- Keeps dirt out of a self-sealing helium coupling while no hose is on it, and backs up the coupling's own valve if that leaks.
- Datum: the coupling's nose. It has a 5/8-18 UNF male thread, free for 11.8 mm back from the nose; there a 19 mm hexagon nut begins.
- A rubber gasket in the nose, up to 13 mm across, stands 0.3 mm proud.
- Put on and taken off by hand.
- If the valve leaks, 2.4 MPa can act inside the gasket, a thrust of about 320 N.
- Room air, handled often. 900 a year.

The cap must press on the gasket before it touches the nut behind. I make it 11.5 mm deep inside, so 0.3 mm still shows at the nut when its floor meets the nose and the gasket is squeezed flush.

Of that depth, 8.5 mm is thread, six turns, which is ample for 320 N. The last 3 mm is a relief of 16.1 mm diameter. It gives the threading tool somewhere to stop and leaves the floor flat right across the gasket.

Outside it is 18.5 mm across and 15.5 mm long, so the floor is 4 mm thick. The thinnest wall, at the relief, is 0.9 mm under the knurl's grooves and has 49 mm² of steel there: under 7 MPa at full thrust.

At 900 a year this is work for a bar lathe, so I choose free-cutting steel. It rusts when handled, hence a thin zinc coat. Both outer edges are chamfered for the fingers.

A plain outside would be too smooth to be worked by hand. With 320 N on the thread the cap takes about 0.3 N·m to start, which on a smooth 18.5 mm is a pinch of some 60 N with dry fingers, and more with oily ones. So I give it a straight knurl, 0.8 mm in pitch and 0.3 mm deep, whose ridges catch the skin. It is rolled while the bar is still solid. Both chamfers are deeper than the knurl, so its grooves run out on them and leave no burrs at the ends.

CAD program (build123d, mm):

```python
"""Cap. Its floor seals on the gasket in the coupling's nose.

z = 0 is the cap's open end; the coupling's nose meets the floor at z = 11.5.
"""

from build123d import *

UNF = 15.875
CAP_D = 18.5
CAP_L = 15.5
CAP_THREAD = 11.5
KNURL, RIDGES = 0.3, 72  # depth, and the count that gives a pitch of 0.8
CAP = [(CAP_D - 0.8, 0), (CAP_D, 0.4), (CAP_D, CAP_L - 0.6), (CAP_D - 1.2, CAP_L)]  # chamfers deeper than the knurl
profile = [(UNF, 0), *CAP, (0, CAP_L), (0, CAP_THREAD), (UNF + 0.2, CAP_THREAD), (UNF + 0.2, CAP_THREAD - 3), (UNF, CAP_THREAD - 3)]
flats = None
sides = 6

with BuildPart() as part:
    with BuildSketch(Plane.XZ):
        Polygon(*[(d / 2, z) for d, z in profile], align=None)
    revolve(axis=Axis.Z)
    if flats:
        with BuildSketch():
            RegularPolygon(flats / 2, sides, major_radius=False, rotation=45 * (sides == 4))
        extrude(amount=60, both=True, mode=Mode.INTERSECT)
    # Straight knurl: 90 degree grooves that run out on the chamfers
    with BuildSketch():
        with PolarLocations(CAP_D / 2 - KNURL, RIDGES, start_angle=180 / RIDGES):
            Polygon((0, 0), (KNURL + 0.05, -KNURL - 0.05), (KNURL + 0.05, KNURL + 0.05), align=None)
    extrude(amount=CAP_L, mode=Mode.SUBTRACT)

result = part.part
```
